The warning sounder of a driverless truck sits behind an opening in the front skirt, low down where people and pallets pass. The opening needs a cover that lets the sound out.

- Opening: 160 × 80 mm, in flat 2 mm sheet.
- Fixing: four M6 screws with nuts behind, at ±90 mm across and ±45 mm up from the opening's middle.
- The sounder's face is 100 × 100 mm and lies about 38 mm behind the skirt.
- A finger must not get through.
- At least a quarter of the opening should stay free for sound.
- It is washed down with the truck, and should come off with a hand tool.
- 20 a year, with no press tool.

With no press tool, the openings are cut by laser in a flat 2 mm DC01 sheet, which is then powder coated. The sheet is 200 × 110 mm, so it overlaps the opening by 20 mm at the sides and 15 mm above and below. The four 6.6 mm screw holes lie in that margin.

Fifteen level slots, each 44 × 6 mm, stand in three columns and five rows. A width of 6 mm keeps fingers out. Together they open about 3,840 mm², or 30% of the 160 × 80 mm behind them.

Bars 8 mm wide remain between the slots both ways. The upright bars tie the long level ones together, so a knock doesn't bend them easily. All slots lie inside the skirt's opening, and none is blocked.

CAD program (CadQuery, mm):

```python
"""Sounder grille."""

import cadquery as cq

SIDES = (-1, 1)
CLEAR = {3: 3.4, 4: 4.5, 5: 5.5, 6: 6.6, 8: 9, 10: 11, 12: 13.5, 16: 17.5, 20: 22, 24: 26}
SKIN = 2
GRILLE = (200, 110)
GRILLE_HOLES = [(s * 90, t * 45) for s in SIDES for t in SIDES]

grille = (
    cq.Workplane("XY")
    .box(*GRILLE, SKIN, centered=(True, True, False))
    .edges("|Z")
    .fillet(6)
    .faces(">Z")
    .workplane(origin=(0, 0, 0))
    .rarray(52, 14, 3, 5)
    .slot2D(44, 6)
    .cutThruAll()
    .faces(">Z")
    .workplane(origin=(0, 0, 0))
    .pushPoints(GRILLE_HOLES)
    .hole(CLEAR[6])
)

result = grille
```
